Two of these legs join a van's rear axle to the ball joint that it swings on, so 200 are needed a year. From the ball's centre, aft and outward, a 10 mm steel nose plate lies with its underside 6 mm up, from 29 to 190 mm aft, its half-width growing from 30 to 78 mm; the joint's flange fills the space below it as far as 55 mm aft, and each leg ends on an upright steel foot plate 60 mm wide and 124 mm high, whose front face is square to the van's length, 685 mm aft, centred 230 mm out and 14 mm below the ball. Under hard braking the pair carries 2.6 kN along the van and 1.8 kN vertically at the ball, amid spray and stones.

Vertical force at the ball bends the legs most at their feet. Each leg runs 18° outward and points at the ball to within 7 mm, so the lever is the slant distance of 722 mm: 1.8 kN × 722 mm / 2 = 650 N m a leg, nearly all of it bending. The nose plate ties the legs together and adds a little twist. A closed section handles both.

I take 40 × 40 × 3 mm S355 tube. Its section modulus is about 4,870 mm³, which gives 134 MPa in bending and leaves room for the weld at the foot.

The tube's axis lies 14 mm below the ball, so its flat top touches the nose plate's underside and is welded there along the plate's edge. It starts 85 mm aft, and its cap stays 21 mm clear of the joint's flange.

The front end is cut square, and an S355 cap of 36 × 36 × 3 mm closes it. Through an open end, spray and grit would gather inside at the closed foot, where the leg bends most and paint hardly reaches. The cap stands 2 mm in from the tube's faces, so its weld lies in that step and the nose plate still lies flat. It is welded all round before the nose plate goes on; the foot's weld runs all round too. The rear end is mitred 18° to meet the foot plate flat, with 631 mm along the centre line. Two saw settings, square and 18°, cut every tube, and turned over, the same piece serves the other side.

The model, in build123d:

```python
"""A frame tube.

The origin is the middle of the tube's square front end, under its cap, 35 mm out, 85 mm aft and 14 mm below the ball's centre;
z runs along the leg to its foot, and x points outward. The places among the constants are in the van's
coordinates: x to the left, y aft from the front axle, z up from the road; A_PIVOT is the ball's centre.
"""

import re
from functools import cache
from math import atan2, degrees, radians, tan
from build123d import *

WHEELBASE = 1900
RAIL_WALL = 3
BAY_TUBE = 40
LUG_T = 12
A_PIVOT = (0, 1160, 280)
A_PAD_X = 230
A_PAD_Y = WHEELBASE - 45
A_PLATE_T = 10
A_CAP = 36  # leaves a step of 2 all round for the cap's weld
A_CAP_T = 3
A_TUBE_Z = A_PIVOT[2] + LUG_T / 2 - BAY_TUBE / 2
A_TUBE_START, A_TUBE_END = Vector(35, 1245, A_TUBE_Z), Vector(A_PAD_X, A_PAD_Y - A_PLATE_T, A_TUBE_Z)
S355 = "structural steel S355"
BLACK = "#121417 paint"
CUT = Mode.SUBTRACT
HOME = Location()


def block(xs, ys, zs, r=0, mode=Mode.ADD, on=HOME):
    """A block between limits (one number: either side of 0), its upright edges rounded."""
    (x0, x1), (y0, y1), (z0, z1) = (v if isinstance(v, tuple) else (-v, v) for v in (xs, ys, zs))
    prism([(x0, y0), (x1, y0), (x1, y1), (x0, y1)], z0, z1, r, mode, on)


def rounded(corners, r=0):
    """A sketch of a polygon; a corner's third number is its own radius."""
    with BuildSketch() as sketch:
        with BuildLine():
            Polyline(*[c[:2] for c in corners], close=True)
        make_face()
        for corner in corners:
            if radius := corner[2] if len(corner) > 2 else r:
                fillet(sketch.vertices().sort_by_distance((*corner[:2], 0))[0], radius)
    return sketch.sketch


def prism(corners, z0, z1, r=0, mode=Mode.ADD, on=HOME):
    extrude(on * Pos(0, 0, z0) * rounded(corners, r), z1 - z0, dir=Plane(on).z_dir, mode=mode)


def tube(w, h, wall, z0, z1, on=HOME):
    """A length of rectangular hollow section."""
    block(w / 2, h / 2, (z0, z1), wall + 1, on=on)
    block(w / 2 - wall, h / 2 - wall, (z0, z1), 1, CUT, on)


def facet(point, normal):
    return Plane(point, z_dir=normal)


PIECES = {}


def listed(entry):
    def register(make):
        folder = make.__name__.removeprefix("make_")
        name = re.sub(r"\bm(?=\d)", "M", folder.replace("_", " ").capitalize())
        PIECES[name] = entry if "bought" in entry else {"folder": folder, **entry}
        return cache(make)
    return register


def made(material, finish, **more):
    return listed({"material": material, "finish": finish, **more})


A_MITRE = degrees(atan2(A_TUBE_END.X - A_TUBE_START.X, A_TUBE_END.Y - A_TUBE_START.Y))
A_TUBE_L = (A_TUBE_END - A_TUBE_START).length


@made(S355, BLACK)
def make_a_frame_tube():
    with BuildPart() as part:
        tube(BAY_TUBE, BAY_TUBE, RAIL_WALL, 0, A_TUBE_L + BAY_TUBE)
        block(A_CAP / 2, A_CAP / 2, (-A_CAP_T, 0), 2)  # the cap, welded on all round, keeps spray and grit out
        split(bisect_by=facet((0, 0, A_TUBE_L), (-tan(radians(A_MITRE)), 0, 1)), keep=Keep.BOTTOM)
    return part.part


result = make_a_frame_tube()
```
